Customers bolt our small stepper push rod to their machines by this end piece, so its front is a NEMA 17 face: 42 mm square, four M3 holes on a 31 mm square with 4 mm of thread for their screws, and a 22 +0/-0.05 mm pilot, 2 mm high. Measured back from that face on the centre line, a 22 x 6 mm bearing lies from 3.5 to 9.5 mm and the stator (bore 26 H7) starts at 8.5 mm; the two must be closely coaxial, as the rotor's air gap is 0.06 mm, and winding ends stand 5.2 mm forward of the stator, with 2.8 mm thick terminal bosses 17.2 mm across and 10.4 mm up in each quarter. Four M3 tie screws arrive from behind on the same 31 mm square and end 4.5 mm short of the face, a nose with an M18 x 0.75 thread screws in from the front to 2.17 mm behind the face, where it presses a 22 mm shim ring and a spring washer onto the bearing, and may pull with 600 N, and we need 5,000 a year.

The cavity for the windings, the hub round the bearing and the bays for the terminal bosses are all shapes that a die gives for nothing at 5,000 a year, so this is an A380 casting with 1.8 mm walls and 3° of draft inside. Casting can't hold a 0.06 mm air gap, so the fits carry 0.3 mm of stock for the lathe. A 25.98 mm spigot, 1 mm high, centres the bell in the stator's bore; it and the 22.01 mm bearing pocket are held to ±0.007 mm and within 0.02 mm of each other.

The nose's thread runs through pilot and floor together, 3.7 mm, so 600 N shears it at only about 6 MPa. The four M3 holes are tapped right through: customers use the front 4.5 mm, the tie screws the back 4 mm. A groove 0.2 mm deep round the pilot lets the customer's plate lie flat.

The part in CadQuery (millimetres):

```python
"""Front bell. z = 0 is the mounting face and +Z points to the customer's machine, so what lies behind the face has negative z."""

from math import cos, radians, sin, tan
import cadquery as cq

FRAME, HOLE_SQUARE, PILOT_D, PILOT_H = 42, 31, 21.98, 2
FRONT_L = 8.5
BELL_CORNER = 4
BELL_ROUND = 2.5
EDGE = 0.3  # usual lead-in and edge break
RELIEF_D, RELIEF_DEPTH = 25, 0.2  # a groove round the pilot, so that the host's plate lies flat
M3 = (3, 0.5)
M18 = (18, 0.75)
THREAD_SINK = 0.15
WALL, FLOOR, STOCK, CAST_ROUND, ROOT_ROUND = 1.8, 2, 0.3, 0.8, 0.5
DRAFT_OUT = 1.5
DRAFT_IN = 3
CAVITY_ROUND = 3
SPIGOT_D = 25.98
SPIGOT_H = 1
POCKET_FLOOR = 1.7
NICHE_D = 3.8
MOUNT_SINK_D = 3.6
TERMINAL_AT = (17.2, 10.4)
POCKET_D = 22.01
QUARTERS = ((1, 1), (-1, 1), (-1, -1), (1, -1))
TIE_HOLES = [(x * HOLE_SQUARE / 2, y * HOLE_SQUARE / 2) for x, y in QUARTERS]
TERMINALS = [(i * TERMINAL_AT[0], j * TERMINAL_AT[1]) for i, j in QUARTERS]


def slope(angle):
    return tan(radians(angle))


def polar(r, angle):
    return r * cos(radians(angle)), r * sin(radians(angle))


def turned(x, y, angle):
    c, s = polar(1, angle)
    return x * c - y * s, x * s + y * c


def frame_corners(width, corner):
    return [turned(width / 2, side * (width / 2 - corner), 90 * k) for k in range(4) for side in (-1, 1)]


def frame_outline(z, width, corner, radius):
    """A square with chamfered, rounded corners."""
    corners = frame_corners(width, corner)
    outline = cq.Sketch().polygon(corners + corners[:1]).vertices().fillet(radius)
    return cq.Workplane("XY", origin=(0, 0, z)).placeSketch(outline)


def octagon(z, flat, radius):
    return frame_outline(z, 2 * flat, flat * (1 - slope(22.5)), radius)


def solid_of(*points):
    """(radius, z) points, revolved about Z."""
    return cq.Workplane("XZ").polyline(points).close().revolve(360, (0, 0, 0), (0, 1, 0))


def tapered_pin(d, length, draft):
    """A post or cored hole that is d across at z = 0 and widens over length (signed)."""
    return solid_of((0, 0), (d / 2, 0), (d / 2 + abs(length) * slope(draft), length), (0, length))


def niches(floor, mouth):
    """Bays in a bell's wall for the insulator's terminal bosses."""
    bay = tapered_pin(NICHE_D, mouth - floor, DRAFT_IN).edges(">Z").fillet(ROOT_ROUND).val()
    return (
        cq.Workplane("XY", origin=(0, 0, floor))
        .pushPoints(TERMINALS)
        .eachpoint(lambda loc: bay.moved(loc))
    )


def front_casting():
    """The front bell as it leaves the die."""
    mouth, tip, seat = -FRONT_L - STOCK, -FRONT_L - SPIGOT_H - STOCK, -POCKET_FLOOR - STOCK
    hub, pilot = SPIGOT_D / 2 + STOCK, PILOT_D / 2 + STOCK
    pocket, thread = POCKET_D / 2 - STOCK, (M18[0] - M18[1]) / 2 - STOCK
    floor_edges = cq.selectors.BoxSelector((-FRAME, -FRAME, -FLOOR - 0.01), (FRAME, FRAME, -FLOOR + 0.01))
    pilot_root = cq.selectors.NearestToPointSelector((0, 0, STOCK))
    return (
        frame_outline(mouth, FRAME, BELL_CORNER, BELL_ROUND)
        .extrude(FRONT_L + 2 * STOCK, taper=DRAFT_OUT)
        .faces(">Z").edges().chamfer(STOCK + EDGE)
        .cut(octagon(mouth, FRAME / 2 - WALL, CAVITY_ROUND).extrude(-FLOOR - mouth, taper=DRAFT_IN))
        .union(solid_of((0, tip), (hub, tip), (hub + (-FLOOR - tip) * slope(DRAFT_IN), -FLOOR), (0, -FLOOR)))
        .edges(floor_edges).fillet(CAST_ROUND)
        .cut(niches(-FLOOR, mouth))
        .union(solid_of((0, STOCK), (pilot + PILOT_H * slope(DRAFT_IN), STOCK), (pilot, PILOT_H + STOCK), (0, PILOT_H + STOCK)))
        .edges(pilot_root).fillet(ROOT_ROUND)
        # cored bore
        .cut(solid_of((0, tip), (pocket, tip), (pocket - (seat - tip) * slope(DRAFT_IN), seat), (thread, seat),
                      (thread - (PILOT_H + STOCK - seat) * slope(DRAFT_IN), PILOT_H + STOCK), (0, PILOT_H + STOCK)))
    )


def spigot_cut(face):
    """What the lathe takes off a bell's inner side; face is where the stack lies, and the spigot stands toward +Z from it. The section is mirrored below, as this bell's spigot points to -Z."""
    r, tip = SPIGOT_D / 2, face + SPIGOT_H
    return [(FRAME, face), (r, face), (r, tip - EDGE), (r - EDGE, tip), (POCKET_D / 2 + EDGE, tip), (POCKET_D / 2, tip - EDGE)]


r, thread = PILOT_D / 2, M18[0] / 2
inner = [(x, -z) for x, z in spigot_cut(FRONT_L)]
# stack face, spigot, bearing pocket, thread for the nose, pilot, relief and mounting face
bell = front_casting().cut(
    solid_of(*inner, (POCKET_D / 2, -POCKET_FLOOR), (thread, -POCKET_FLOOR), (thread, PILOT_H - THREAD_SINK), (thread + THREAD_SINK, PILOT_H),
             (r - EDGE, PILOT_H), (r, PILOT_H - EDGE), (r, -RELIEF_DEPTH), (RELIEF_D / 2, -RELIEF_DEPTH), (RELIEF_D / 2, 0),
             (FRAME, 0), (FRAME, 2 * PILOT_H), (0, 2 * PILOT_H), (0, -2 * FRONT_L), (FRAME, -2 * FRONT_L))
)
# tapped through: the host's screws from the front, the tie screws from the back
bell = (
    bell.copyWorkplane(cq.Workplane("XY"))
    .pushPoints(TIE_HOLES)
    .cskHole(M3[0], MOUNT_SINK_D, 90)
)

result = bell
```
